A sensor pod and its turning drive, 0.9 kg together, hang from this part inside a drone's belly. It stands on four rubber mounts, 8 mm across with M3 threads, at x ±45 and y ±33 mm from the pan axis. A bearing housing comes up from below: its 26 mm body passes through, and its 41 mm flange has four M3 threads on a 17 mm radius, at 45° to x. Two M3 posts that hold the motor against turning stand on top, at (25.8, 18.9) and (-25.8, -18.9). The load is 26 N downward at 3 g, with 0.5 N m of tilting in any direction. Forty a year.

All the fastenings meet one plane, so this is a flat plate: 2 mm of 6061-T6, laser-cut and deburred. A 41 mm disc matches the housing's flange, and its 26.1 mm hole centres the housing's body. Two crossed bars, 8 mm wide, run out to the mounts.

The motor's posts stand on one of those bars, so they need no arms of their own, but their holes make the weakest section. There 4.8 mm of width is left, or 3.2 mm³. The worst mount carries 6.6 N of weight and 4.7 N from tilting, 24 mm farther out: 84 MPa, against a yield of about 275 MPa.

All ten screw holes are 3.2 mm, a close fit on M3, so the plate can shift only 0.1 mm sideways on its mounts' screws. What keeps the housing square is its flange, drawn flat against the plate.

CAD program (FreeCAD, mm):

```python
"""Pan carrier."""

import math
import FreeCAD as App
import Part
from FreeCAD import Vector

ISOLATOR_X = 45
ISOLATOR_Y = 33
ISOLATORS = [(i * ISOLATOR_X, j * ISOLATOR_Y) for i in (1, -1) for j in (1, -1)]
HOUSING_D = 26
HOUSING_FLANGE = (41, 3)
HOUSING_SCREW_R = 17
CARRIER_T = 2
TETHER_R = 32


def polar(r, angle):
    return r * math.cos(math.radians(angle)), r * math.sin(math.radians(angle))


def circle_of(r, count, start=0):
    return [polar(r, start + 360 * k / count) for k in range(count)]


HOUSING_SCREWS, TETHER_ANGLE = circle_of(HOUSING_SCREW_R, 4, 45), math.degrees(math.atan2(ISOLATOR_Y, ISOLATOR_X))
TETHER_POSTS = circle_of(TETHER_R, 2, TETHER_ANGLE)


def make_slot(length, width, angle):
    x, r = length / 2, width / 2
    wire = Part.Wire([
        Part.LineSegment(Vector(-x, -r, 0), Vector(x, -r, 0)).toShape(),
        Part.Arc(Vector(x, -r, 0), Vector(x + r, 0, 0), Vector(x, r, 0)).toShape(),
        Part.LineSegment(Vector(x, r, 0), Vector(-x, r, 0)).toShape(),
        Part.Arc(Vector(-x, r, 0), Vector(-x - r, 0, 0), Vector(-x, -r, 0)).toShape(),
    ])
    slot = Part.Face(wire).extrude(Vector(0, 0, CARRIER_T))
    return slot.rotated(Vector(0, 0, 0), Vector(0, 0, 1), angle)


def make_pan_carrier():
    # the disc's seam is turned to lie inside an arm
    disc = Part.makeCylinder(HOUSING_FLANGE[0] / 2, CARRIER_T)
    disc = disc.rotated(Vector(0, 0, 0), Vector(0, 0, 1), TETHER_ANGLE)
    arms = [make_slot(2 * math.hypot(x, y), 8, math.degrees(math.atan2(y, x))) for x, y in ISOLATORS[:2]]
    plate = disc.multiFuse(arms).removeSplitter()

    holes = [Part.makeCylinder(HOUSING_D / 2 + 0.05, CARRIER_T)]
    for x, y in ISOLATORS + HOUSING_SCREWS + TETHER_POSTS:
        holes.append(Part.makeCylinder(1.6, CARRIER_T, Vector(x, y, 0)))
    return plate.cut(holes)


result = make_pan_carrier()
Part.show(result)
```
